The fastest of the loose gears in a hobby servo, turning at up to 4,200 rpm on a fixed 1.5 mm pin. Zero height is its lower face, which rests on a fixed pad 4 mm across.

- Motor pinion: module 0.3, 10 teeth, 20°, shift +0.4, addendum 0.92, teeth thinned 0.03, 9 mm away, z −0.9 to 1.6. Reduction 5:1.
- It drives a 49-tooth wheel on that axis: module 0.3, 25°, shift −0.25, teeth thinned 0.03, z 1.6–3.5.
- Another gear rests on its upper end at z 3.9 and turns at a different speed.
- Walls stand 8 mm from the pin.
- It goes in sideways and then drops onto the motor pinion.
- Torque 0.026 N m, stalled at 6.6 V.
- Humid or dry air, silicone grease, low noise and cost; 100,000 a year.

Torque is lowest here, so a fine module and a thin wheel are enough: 50 teeth, 15.4 mm across and 1 mm thick. That leaves 0.6 mm under the next wheel and 0.3 mm to the walls. The 11-tooth pinion continues up to z 3.9 and carries the gear above on its end face.

Injection moulding in plain PA6 gives both sets of teeth and the bore in one shot, so they run true to each other. The pinion carries 0.026/0.00165 = 16 N; its roots come to an estimated 50 MPa against about 48 for conditioned nylon, so a stall at 6.6 V overloads them slightly, a weak spot that must go. The gear must change to acetal (POM), which costs about the same and bears about 65 MPa in humid or dry air, with the mould cut for acetal's own shrinkage.

Nylon takes up water and grows about 0.7%, or 0.05 mm at the wheel's tips. The mould is cut small by that much and the gears are conditioned before fitting. The bore is 1.53 mm with a lead-in at each end. Three gate wells, 0.35 mm deep, lie outside the pad, so no stub can rub.

CAD program (CadQuery, mm):

```python
"""First gear."""

import math
import cadquery as cq

RUN_PLAY = 0.03
STAGE_1 = (0.3, 10, 50, (20, 0.4, 0.92, 0.03, 0.015))  # root stress in pinion and wheel, stalled at 6 V: 19 and 27 MPa, the pinion in brass
STAGE_2 = (0.3, 11, 49, (25, 0.25, 1, 0, 0.03))  # likewise at 6 V: 45 and 44 MPa
PIN_D, PIN_CHAMFER = 1.5, 0.15
GEAR_1_FACE = 1
GEAR_1_H = 3.9
GATES, WELL_D, WELL_DEPTH = 3, 1.8, 0.35  # a ring of gates on each compound gear, sunk so that their pips touch nothing
GEAR_1_GATE_R = 3.6


def polar(r, angle):
    return r * math.cos(angle), r * math.sin(angle)


def teeth(stage, wheel):
    """Involute outline of a stage's wheel or pinion, with round roots and a tooth on +x."""
    module, count = stage[0], stage[2 if wheel else 1]
    pressure_angle, pinion_shift, pinion_addendum, off_pinion, off_wheel = stage[3]
    shift, thinning, addendum = (-pinion_shift, off_wheel, 1) if wheel else (pinion_shift, off_pinion, pinion_addendum)
    alpha, pitch_r, step = math.radians(pressure_angle), module * count / 2, 2 * math.pi / count
    base_r, tip_r, root_r = pitch_r * math.cos(alpha), pitch_r + module * (addendum + shift), pitch_r - module * (1.25 - shift)
    foot_r = max(base_r, root_r + 0.3 * module)

    def flank(r, side, turned=0):
        lean = math.acos(base_r / r)
        half = (math.pi / 2 + 2 * shift * math.tan(alpha) - thinning / module) / count + math.tan(alpha) - alpha - math.tan(lean) + lean
        return polar(r, turned + side * half)

    middle_r = (foot_r + tip_r) / 2
    outline = cq.Workplane("XY").moveTo(*flank(foot_r, -1))
    for k in range(count):
        turned = k * step
        outline = (
            outline.threePointArc(flank(middle_r, -1, turned), flank(tip_r, -1, turned))
            .lineTo(*flank(tip_r, 1, turned))
            .threePointArc(flank(middle_r, 1, turned), flank(foot_r, 1, turned))
            .threePointArc(polar(root_r, turned + step / 2), flank(foot_r, -1, turned + step))
        )
    return outline.close()


def pin_bore(z0, z1):
    """A gear's running bore with a lead-in at each end."""
    r, lead = (PIN_D + RUN_PLAY) / 2, PIN_CHAMFER
    return (
        cq.Workplane("XZ")
        .polyline([(0, z0), (r + lead, z0), (r, z0 + lead), (r, z1 - lead), (r + lead, z1), (0, z1)])
        .close()
        .revolve(360, (0, 0, 0), (0, 1, 0))
    )


def gate_wells(r):
    """The dimples in a wheel's underside in which its gates break off."""
    well = cq.Solid.makeCone(WELL_D / 2, WELL_D / 2 - WELL_DEPTH, WELL_DEPTH)
    return cq.Workplane("XY").polarArray(r, 0, 360, GATES).eachpoint(lambda loc: well.moved(loc))


# Thin wheel with its pinion on top
result = (
    teeth(STAGE_1, wheel=True)
    .extrude(GEAR_1_FACE)
    .union(teeth(STAGE_2, wheel=False).extrude(GEAR_1_H))
    .cut(pin_bore(0, GEAR_1_H))
    .cut(gate_wells(GEAR_1_GATE_R))
)
```
